Inside a robot's elbow, a motor turns the forearm about its long axis. Design the piece that holds this motor and its home switch. Origin: forearm axis, at the tops of four posts; z toward the wrist.
- Posts at (±16, ±26) with M3 threads.
- The cavity has radius 50, with flats at y ±31.5.
- Motor: NEMA 17, 40 long, below z 0; pilot 22, M3 on a 31 square, 0.39 N m; allow 90 °C at its face. Its 10-tooth pinion, module 1, drives 41 teeth on the forearm axis from the +x side, at z 14 to 24. Printed teeth vary, so play is set at assembly.
- Switch: foot 13 × 24, screws 17 apart, at x −29 with its seat at z 18.7. Its lead comes up from below at x −44.
- A cable loom about 10 across rises near the axis.

Twenty are needed a year.

With 90 °C at the motor's face and 0.39 / 0.005 = 78 N at the pinion, PETG would creep. Sintered PA12 stands the heat.

The bracket is a 4 mm plate that fills the cavity with 0.2 mm to spare all round, and is screwed down on the four posts. The motor hangs under it at (41 + 10) / 2 = 25.5 mm from the axis. Its pilot and screw holes are slots with 0.6 mm of travel toward the gear, enough to set the play before the screws are drawn tight. Once in place, the gear and its bearing cover all four screws, so the play is found by trial: the gear is lifted out each time the motor is shifted or tightened.

The switch has to sit 18.7 mm up, while the plate's top is at 4. A solid block, 13 by 26 mm and 14.7 high, carries it, with inserts for its two screws.

Two openings serve the cables: a rounded 22 mm square beside the motor for the loom, and a round notch in the far edge for the switch's lead.

The model, in build123d:

```python
"""Roll bracket. Here z counts from the elbow's axis, so the tops of the posts, the brief's z 0, are at z 42."""

from functools import cache
from typing import NamedTuple
from build123d import *

class Pinion(NamedTuple):
    """A bought steel pinion with plain teeth, no profile shift, and a hub that is tapped for set screws."""

    module: float
    teeth: int
    bore: float
    flat: float
    hub_r: float
    face: float
    thread: int
    screw_az: tuple


PLAY = 0.2  # a side, where one print slips into another
NEMA_HOLES = 31
NEMA_PILOT = 22
SHAFT_D = 5
SHAFT_FLAT = 2
SENSOR_W = 13
SENSOR_L = 24
SENSOR_H = 10.8
SENSOR_FOOT = 2
SENSOR_HOLES = 17
SET_SCREW_AZ = (0, 90)
ROLL_PINION = Pinion(1, 10, SHAFT_D, SHAFT_FLAT, 6, 10, 3, SET_SCREW_AZ[:1])
ARM_R = 53
ELBOW_WALL = 3
ELBOW_FLAT = 34.5
J4_GEAR, J4_MESH_SLOT = 41, 0.6
J4_CENTRES = ROLL_PINION.module * (J4_GEAR + ROLL_PINION.teeth) / 2
BRACKET_Z = 42
BRACKET_T = 4
BRACKET_POSTS = (16, 26)
J4_VANE_R = 29
RACE_Z = 75
DISC_T = 2.5
J4_SENSOR_Z = RACE_Z - DISC_T - 1 - SENSOR_H
Z = Vector(0, 0, 1)
BOTH = (1, -1)
ADD, CUT, KEEP = Mode.ADD, Mode.SUBTRACT, Mode.INTERSECT


def square(pitch):
    return [(a * pitch / 2, b * pitch / 2) for a in BOTH for b in BOTH]


def sensor_places(place):
    return [place * Pos(0, s * SENSOR_HOLES / 2, SENSOR_FOOT) for s in BOTH]


MOTOR_HOLES = square(NEMA_HOLES)
ROLL_MOTOR = Pos(J4_CENTRES, 0, BRACKET_Z) * Rot(0, 0, -90)
ROLL_SENSOR = Pos(-J4_VANE_R, 0, J4_SENSOR_Z) * Rot(0, 0, 180)
HEAD_D = {2: 3.8, 3: 5.5, 4: 7}
FLAT_HEAD_D = 6.7
SHORT, LONG = 4, 5.7  # heat-set inserts


class Fixing(NamedTuple):
    """Screws of one size. Each place is the seat of a head; grip is the way from there to the insert or nut."""

    places: list
    length: float
    grip: float
    insert: float = 0
    sink: float = 0
    head: str = "Screw"
    nut: bool = False
    d: int = 3
    washer: bool = False


BRACKET_SCREWS = Fixing([Pos(a * BRACKET_POSTS[0], b * BRACKET_POSTS[1], BRACKET_Z + BRACKET_T) for a in BOTH for b in BOTH], 10, BRACKET_T, LONG)
ROLL_SENSOR_SCREWS = Fixing(sensor_places(ROLL_SENSOR), 6, SENSOR_FOOT, SHORT)


def block(x, y, z, mode=ADD, places=(Location(),)):
    """A box between pairs of coordinates."""
    with Locations(*[p * Pos(sum(x) / 2, sum(y) / 2, sum(z) / 2) for p in places]):
        Box(abs(x[1] - x[0]), abs(y[1] - y[0]), abs(z[1] - z[0]), mode=mode)


def disc(r, z0, z1, mode=ADD, places=(Location(),)):
    """A cylinder along the z of each place."""
    with Locations(*[p * Pos(0, 0, (z0 + z1) / 2) for p in places]):
        Cylinder(r, abs(z1 - z0), mode=mode)


def plate(sketch, z0, z1, mode=ADD):
    extrude(Plane.XY.offset(z0) * sketch, amount=z1 - z0, dir=Z, mode=mode)


def screw_holes(*fixings):
    """Clearance holes, with their counterbores or countersinks."""
    for f in fixings:
        disc(f.d / 2 + PLAY, -f.grip, 0, CUT, f.places)
        if f.sink:
            disc(HEAD_D[f.d] / 2 + 0.3, 0, f.sink, CUT, f.places)
        if f.head == "Countersunk screw":
            with Locations(*f.places):
                Cone(0, FLAT_HEAD_D / 2, FLAT_HEAD_D / 2, align=(Align.CENTER, Align.CENTER, Align.MAX), mode=CUT)


def insert_holes(*fixings, proud=0):
    """Holes for heat-set inserts, deep enough for the screws' tips."""
    for f in fixings:
        disc((f.d + 1) / 2, -max(f.length, f.grip + f.insert) - 1, proud - f.grip, CUT, f.places)


def mesh_slots(travel, angle=0):
    """Slots for a motor's pilot and screws, in which it slides to set its pinion's mesh."""
    with BuildSketch() as slots:
        SlotCenterToCenter(travel, NEMA_PILOT + PLAY, rotation=angle)
        with Locations(*MOTOR_HOLES):
            SlotCenterToCenter(travel, 3 + 2 * PLAY, rotation=angle)
    return slots.sketch


@cache
def make_roll_bracket():
    top = BRACKET_Z + BRACKET_T
    with BuildPart() as bracket:
        with BuildSketch() as outline:
            Circle(ARM_R - ELBOW_WALL - PLAY)
            Rectangle(2 * ARM_R, 2 * (ELBOW_FLAT - ELBOW_WALL - PLAY), mode=KEEP)
            with Locations((-6, 0)):
                RectangleRounded(22, 22, 6, mode=CUT)
            with Locations((-ARM_R, 0)):
                Circle(17, mode=CUT)
        plate(outline.sketch, BRACKET_Z, top)
        block((-SENSOR_W / 2, SENSOR_W / 2), (-SENSOR_L / 2 - 1, SENSOR_L / 2 + 1), (top - J4_SENSOR_Z, 0), places=[ROLL_SENSOR])
        extrude(ROLL_MOTOR * mesh_slots(J4_MESH_SLOT, 90), amount=BRACKET_T, mode=CUT)
        screw_holes(BRACKET_SCREWS)
        insert_holes(ROLL_SENSOR_SCREWS)
    return bracket.part


result = make_roll_bracket()
```
